Eight of these hold a filled bag of up to 50 kg under a gripper, in two facing rows of four. That makes 1,600 a year.

Each is carried by a level shaft. Its socket is a radial hole of 10.1 mm, from 24 to 52 mm from the shaft's axis, with an M8 set screw from the side at 38 mm. Open, the socket points outward and 24° above level; the shaft then swings it 68° down and inward. With the socket open, the gripper settles 90 mm onto a sprung plate that lies on the bag, until the plate's underside is 91.5 mm below the axis. The way through it is a slot 15 mm wide, from 122 mm outboard to 100 mm inboard of the axis.

The skin may be pierced but must not tear open. The shaft's torque reaches 84 N m, and a hard lump can put all of it on one piece. Contents may be damp and corrosive.

A point that swings about a shaft tears a slit unless the rest follows it. So I bend the rod to 135 mm about the shaft's own axis. It slides in behind its point and lies 43 mm deep. Open, the point already stands 36 mm under the plate, so it pricks the skin as the gripper settles and draws the hole out by some 27 mm.

It is 10 mm rod, bent soft: a straight shank, a knee of 25 mm radius, 47° of arc and a straight point of 60 mm. The point is ground in four facets at 7°.

If one hook takes the full 84 N m, the push along its point is 84 / 0.135 = 622 N. It acts 109 mm from where the rod leaves the socket: 68 N m, or 690 MPa in a 10 mm rod. Ordinary stainless would bend. Grade 420 is hardened after bending, to about twice that strength, and still resists plain damp. Wet salt or fertiliser pits it, and a pit can start a crack: after such bags the hooks must be rinsed and dried, and a pitted one replaced.

A flat 0.4 mm deep at 38 mm takes the set screw, so the hook can neither turn nor slip out.

The part in build123d (millimetres):

```python
"""Hook. The shank lies along x from the shaft's axis."""

import math
from build123d import *

UP = (0, 0, 1)


def outline(corners):
    """A face through corners (x, y) or (x, y, radius)."""
    if sum(a[0] * b[1] - a[1] * b[0] for a, b in zip(corners, [*corners[1:], corners[0]])) < 0:
        corners = corners[::-1]
    points, ends, arcs = [Vector(c[0], c[1]) for c in corners], [], []
    for k, corner in enumerate(corners):
        p, radius = points[k], corner[2] if len(corner) > 2 else 0
        a, b = (points[k - 1] - p).normalized(), (points[(k + 1) % len(points)] - p).normalized()
        half = math.acos(a.dot(b)) / 2
        reach = radius / math.tan(half)
        ends.append((p + a * reach, p + b * reach))
        crown = p + (a + b).normalized() * (radius / math.sin(half) - radius)
        arcs.append([Edge.make_three_point_arc(ends[k][0], crown, ends[k][1])] if radius else [])
    return Face(Wire([e for k in range(len(points)) for e in (Edge.make_line(ends[k - 1][1], ends[k][0]), *arcs[k])]))


def slab(face, low, high, edge=0, plane=Plane.XY):
    """The face drawn out from low to high, its two rims rounded."""
    with BuildPart() as part:
        extrude(Pos(0, 0, low) * face, high - low, dir=UP)
        if edge:
            rims = part.faces().filter_by(Plane.XY)
            fillet([e for f in rims for e in f.edges()], edge)
    return plane.location * part.part.solid()


HOOK_D = 10
HOOK_START, HOOK_KNEE_R, HOOK_R, HOOK_ARC, HOOK_TIP, HOOK_BEVEL = 24, 25, 135, 47, 60, 7
HOOK_KNEE = 90 + math.degrees(math.asin(HOOK_KNEE_R / (HOOK_R - HOOK_KNEE_R)))
HOOK_SHANK = (HOOK_R - HOOK_KNEE_R) * math.sin(math.radians(HOOK_KNEE)) - HOOK_START
HOOK_POINT, HOOK_FACETS = 0.3, (45, 135, 225, 315)  # the needle is ground in four facets after bending
HOOK_FLAT_X, HOOK_FLAT_L, HOOK_FLAT_DEPTH = 38, 10, 0.4  # for the set screw


def hook_path():
    with BuildLine() as path:
        shank = Line((HOOK_START, 0), (HOOK_START + HOOK_SHANK, 0))
        knee = JernArc(shank @ 1, shank % 1, HOOK_KNEE_R, -HOOK_KNEE)
        arc = JernArc(knee @ 1, knee % 1, HOOK_R, -HOOK_ARC)
        Line(arc @ 1, arc @ 1 + (arc % 1) * HOOK_TIP)
    return path.wire()


def hook_facets():
    """A frame for each facet of the needle: x runs back from the point, z out of the facet's side."""
    path = hook_path()
    return [Plane(Plane(path @ 1, x_dir=-(path % 1), z_dir=UP).location * Rot(turn, 0, 0)) for turn in HOOK_FACETS]


rise = math.tan(math.radians(HOOK_BEVEL)) * HOOK_TIP
with BuildPart() as part:
    with BuildSketch(Plane.YZ.offset(HOOK_START)):
        Circle(HOOK_D / 2)
    sweep(path=hook_path())
    for facet in hook_facets():
        add(slab(outline([(0, HOOK_POINT), (HOOK_TIP, HOOK_POINT + rise), (HOOK_TIP, HOOK_D), (-1, HOOK_D), (-1, HOOK_POINT)]), -HOOK_D, HOOK_D,
                 plane=Plane(facet.location * Plane.XZ.location)), mode=Mode.SUBTRACT)
    with Locations((HOOK_FLAT_X, HOOK_FLAT_DEPTH - HOOK_D / 2)):
        Box(HOOK_FLAT_L, 1, HOOK_D, align=(Align.CENTER, Align.MAX, Align.CENTER), mode=Mode.SUBTRACT)

result = part.part
```
